Each of two spreading discs on a straw bedding machine turns above a cantilever arm. The arm starts at the upright face of a cross beam, 80 mm high, with its axis at the beam's mid-height. The disc's axis is 840 mm out. Its motor stands on two legs, 80 mm wide across the arm and 8 mm thick, 75 mm before and behind that axis. The disc's underside runs 50 mm above the arm's axis, and two 19 mm hoses rise 64 mm to one side of it. Disc, motor and straw weigh 0.6 kN; count double for knocks. The disc should sink no more than 3 mm at its axis under that load. Fifty arms are wanted a year.

Height is scarce under the disc and width is wanted under the legs, so I lay a 100 x 60 x 3 hollow section flat. Its top is 30 mm above the axis, 20 mm clear of the disc. The 80 mm legs stand on it with 10 mm each side for the weld, and the hoses pass with 4.5 mm to spare.

At 1.2 kN the moment at the beam is 1.0 kNm. On a section modulus of 18.2 cm³ that gives 55 MPa, and the arm sinks 2.1 mm at the disc's axis. Stiffness matters more than strength here. S355 leaves a reserve for the shaking of an unbalanced disc.

The arm is sawn square at 945 mm. That is 105 mm past the disc's axis, so the outer leg has 26 mm of tube beyond it.

The model, in FreeCAD:

```python
"""Disc arm, drawn on end: z runs out along it from the beam's face at z = 0, x lies across it, and y is its height."""

import FreeCAD as App
import Part
from FreeCAD import Vector

TUBE_100x60 = (100, 60, 3)
UPRIGHT_X = -950
DISC_X = -1740
SPAR_X0 = UPRIGHT_X + TUBE_100x60[0] / 2
DISC_ARM_L = SPAR_X0 - DISC_X + 105


def rounded_bar(width, height, radius, length):
    """A solid bar along z, centred on the axis, with its long edges rounded."""
    bar = Part.makeBox(width, height, length, Vector(-width / 2, -height / 2, 0))
    long_edges = [e for e in bar.Edges if e.BoundBox.ZLength > length / 2]
    return bar.makeFillet(radius, long_edges)


def hollow(width, height, wall, length):
    """A cold-formed hollow section."""
    outer = rounded_bar(width, height, 2 * wall, length)
    inner = rounded_bar(width - 2 * wall, height - 2 * wall, wall, length)
    return outer.cut(inner)


result = hollow(*TUBE_100x60, DISC_ARM_L)
Part.show(result)
```
